Please design the middle length of the bottom flange of a crane girder. It is also the track of the hoist, whose wheels run on its upper face on both sides of the box.

From the girder's centreline: the webs are 6 mm thick with outer faces at 170 mm. The wheel treads run from 200 to 254 mm, each pressing with up to 24 kN. Guide rollers beside the edges stand 504 mm apart, and want about 2 mm of play a side. Girder bending adds 46 N/mm² along the plate.

The whole flange is 19,180 mm long. The cutting table takes 12 m. The webs are spliced 4.5 m from midspan and the top plate at 5.0 m; keep the splices apart. Condensation may gather in the closed box. 300 a year.

The wheels bend the overhang. The tread's middle lies 57 mm outside the web, so with the load spread at 45° over 114 mm, a 20 mm plate sees 24,000 × 57 / (114 × 20²/6) = 180 N/mm². At 15 mm it would be 320, too near the yield of S355 once girder bending is added.

The width is 500 mm, which leaves the guide rollers 2 mm a side. Their tracks are the plate's long edges, so after plasma cutting these are milled straight, and their corners are broken by 0.5 mm for hands and paint. The wheel paths stay unpainted.

With a length of 11,000 mm the splices lie 5.5 m from midspan, half a metre beyond the top plate's, and the plate fits the table. One Ø10 hole in the middle vents the box and drains its middle length; the girder's camber leaves the ends lower. This plate can't drain the water that gathers there, so the designer of the flange's two end lengths is asked for a Ø10 hole in each, on the centreline and 50 mm from its outer end, drilled before the box is closed.

The model, in FreeCAD:

```python
"""Middle bottom plate."""

import FreeCAD as App
import Part
from FreeCAD import Vector

FLANGE_W, FLANGE_T = 500, 20
FLANGE_MID_L = 11000
EDGE_BREAK = 0.5  # on the free cut edges of the large plates, for hands and paint


def plate(width, length, thickness):
    return Part.makeBox(width, length, thickness, Vector(-width / 2, -length / 2, 0))


def flange_plate(width, length, thickness):
    """Its long edges stay free; its ends are welded."""
    part = plate(width, length, thickness)
    long_edges = [e for e in part.Edges if abs(e.CenterOfMass.y) < 0.001]
    return part.makeChamfer(EDGE_BREAK, long_edges)


part = flange_plate(FLANGE_W, FLANGE_MID_L, FLANGE_T)
hole = Part.makeCylinder(5, FLANGE_T + 2, Vector(0, 0, -1))  # vent and drain of the box

result = part.cut(hole)
Part.show(result)
```
